Front closure of an underwater vehicle's slide-in battery. Stations are mm forward from the plane where the battery meets its dock; x is sideways, y up.

- Battery tube: 116 mm outside, end at −2, seal bore 110 mm from −9 to −22; four radial M2.5 screws at −6
- Dock: 98.5 mm bore, free up to station 14. Two sprung 4.4 mm pins along x at station 7 reach to 46.6 from the axis; over the last 0.7 mm they narrow to 2 mm. They must give way as the battery slides in, then hold it
- Power connector on the axis: 24 mm spigot, face seal, three M2.5 screws on radius 18.5 at 90°, 230° and 310°
- Relief valve M10 × 1 at (0, −31)
- Two M3 rods at x ±45.5 carry the cells behind
- Water at 1.5 MPa in front, air behind
- 1,000 a year

Tube, dock and connector share one axis, so the cap is turned in one piece from 6061-T6, then drilled and anodised.

An 18 mm spigot carries two 2 mm cords, and blind seats for the tube's screws lie outside the seals. The plate is 7 mm thick. With a free rim and the connector's hole it would see about 2.5 × 1.5 × (51/7)² = 199 MPa, against a yield near 275. The spigot stiffens the rim, but a pressure test must confirm it.

A ring 98 mm across stands 13.5 mm forward into the dock. Its tip tapers at 30° to 46.9 from the axis, nearly to the pins' ends, and meets them on their own taper, so it pushes them back until they snap into two 5 mm holes.

The M3 holes for the cell rods are 8 mm deep, more than the plate. The ring's thickened foot covers them and keeps them blind.

The model, in build123d:

```python
"""Battery front cap."""

from math import cos, radians, sin
from build123d import *

HULL_R = 58


def polar(r, angle):
    return r * cos(radians(angle)), r * sin(radians(angle))


def outline(corners, plane=Plane.XY):
    """A closed sketch through corners; a third number is the radius of the arc that leads there, + for clockwise."""
    with BuildSketch(plane) as sketch:
        with BuildLine():
            for a, b in zip(corners, [*corners[1:], corners[0]]):
                if len(b) > 2:
                    RadiusArc(a[:2], b[:2], b[2])
                else:
                    Line(a[:2], b[:2])
        make_face()
    return sketch.sketch


def section(corners):
    """Half the section of a round piece, to be revolved about z."""
    return outline(corners, Plane.XZ)


def turned(outside, inside=None):
    """The section between an outside and an inside that both run toward +z; without an inside it is solid."""
    inside = inside or [(0, outside[0][1]), (0, outside[-1][1])]
    back = [(*a[:2], *(-r for r in b[2:])) for a, b in zip(inside, [*inside[1:], ()])]
    return section([*outside, *back[::-1]])


def flipped(corners):
    """The same corners end for end."""
    return [(a[0], -a[1], *b[2:]) for a, b in zip(corners, [*corners[1:], ()])][::-1]


def shifted(corners, by):
    return [(c[0], c[1] + by, *c[2:]) for c in corners]


def groove(r, floor, z, width):
    return [(r, z), (floor, z), (floor, z + width), (r, z + width)]


def hole(at, way, d, depth, **more):
    """A drilled hole; tap, tap_depth and countersink as a jig drills them."""
    return dict(at=tuple(at), along=tuple(way), d=d, depth=depth, **more)


COARSE = {2: 0.4, 2.5: 0.45, 3: 0.5, 4: 0.7, 5: 0.8, 6: 1}


def tapped(at, way, m, thread, depth):
    return hole(at, way, round(m - COARSE[m], 2), depth, tap=m, tap_depth=thread)


def bores(holes):
    """The rooms that a list of holes takes; a thread is plain, at its major diameter."""
    rooms = []
    for h in holes:
        start, r = Plane(h["at"], z_dir=h["along"]), h.get("ream", h["d"]) / 2
        mouth = h.get("countersink", h.get("tap", 2 * r)) / 2
        corners = [(0, -0.5), (mouth, -0.5)]
        if "countersink" in h:
            corners += [(mouth, 0), (h.get("tap", 2 * r) / 2, mouth - h.get("tap", 2 * r) / 2)]
        if "tap" in h:
            corners += [(h["tap"] / 2, h["tap_depth"]), (r, h["tap_depth"])]
        if h["depth"] > h.get("tap_depth", 0):
            corners.append((r, h["depth"]))
        rooms.append(start * Solid.revolve(section([*corners, (0, h["depth"])]).face(), 360, Axis.Z))
    return rooms


ROD_SEATS = (20.5, -216.7)
SPIGOT_R, SPIGOT_LENGTH, SPIGOT_SEALS, SET_SCREW_AT = 54.95, 18, (7.7, 12.4), 4
GROOVE_W = 2.7
GROOVE_DEPTH = 1.55
SPIGOT = [(SPIGOT_R, 0), *(c for z in SPIGOT_SEALS for c in groove(SPIGOT_R, SPIGOT_R - GROOVE_DEPTH, z, GROOVE_W)), (SPIGOT_R, SPIGOT_LENGTH - 1.2), (SPIGOT_R - 0.6, SPIGOT_LENGTH)]
SPIGOT_BORE = [(51, 6), (52, 7), (52, SPIGOT_LENGTH - 0.5), (52.5, SPIGOT_LENGTH)]
SET_SCREW_ANGLES = (0, 90, 180, 270)
TIE_R = 45.5


def radial(r, angle, z):
    """A point on the outside, and the way from it to the axis."""
    return (*polar(r, angle), z), (*polar(-1, angle), 0)


def set_screw_seats(z):
    """Blind seats in a spigot, outside its seals, for the tips of the tube's screws."""
    return [hole(*radial(SPIGOT_R, a, z), 2.9, 2.4) for a in SET_SCREW_ANGLES]


RECESS_R = 49
CONNECTOR_D = 24
CONNECTOR_SCREWS = [polar(18.5, a) for a in (90, 230, 310)]
PACK_VALVE_AT = (0, -31)


def gland_hole(at, z):
    """M10 x 1 through a cabin's end, for a sensor or a valve."""
    return hole((*at, z), (0, 0, 1), 9, 11, tap=10, tap_depth=10, pitch=1)


def connector_holes(z, way):
    return [tapped((*at, z), (0, 0, way), 2.5, 4.2, 5) for at in CONNECTOR_SCREWS]


EYE_T = 7
LOCK_Z = ROD_SEATS[0] - EYE_T / 2
PLUNGER_Z = 24
CAP_FLANGE = 2
FRONT_CAP_T, NOSE_RING_TOP, PACK_TIES = 7, 13.5, (0, 180)
NOSE_RAMP = (2.1, 3.6)  # 30 degrees: it pushes the lock pins back until they click into their holes
FRONT_CAP = ([*shifted(flipped(SPIGOT), -CAP_FLANGE), (HULL_R, -CAP_FLANGE), (HULL_R, -1), (HULL_R - 1, 0), (RECESS_R, 0), (RECESS_R, NOSE_RING_TOP - NOSE_RAMP[1]), (RECESS_R - NOSE_RAMP[0], NOSE_RING_TOP)],
             [*shifted(flipped(SPIGOT_BORE), -CAP_FLANGE), (SPIGOT_BORE[0][0], -FRONT_CAP_T), (CONNECTOR_D / 2, -FRONT_CAP_T), (CONNECTOR_D / 2, 0), (42, 0), (42, 3), (45.5, 5), (45.5, NOSE_RING_TOP)])
FRONT_CAP_HOLES = [*set_screw_seats(-CAP_FLANGE - SET_SCREW_AT), *(hole(*radial(RECESS_R, a, PLUNGER_Z - LOCK_Z), 5, 5) for a in (0, 180)),
                   *(tapped((*polar(TIE_R, a), -FRONT_CAP_T), (0, 0, 1), 3, 6.5, 8) for a in PACK_TIES), gland_hole(PACK_VALVE_AT, -FRONT_CAP_T), *connector_holes(0, -1)]

with BuildPart() as part:
    revolve(turned(*FRONT_CAP), Axis.Z)
    add(bores(FRONT_CAP_HOLES), mode=Mode.SUBTRACT)

result = part.part
```
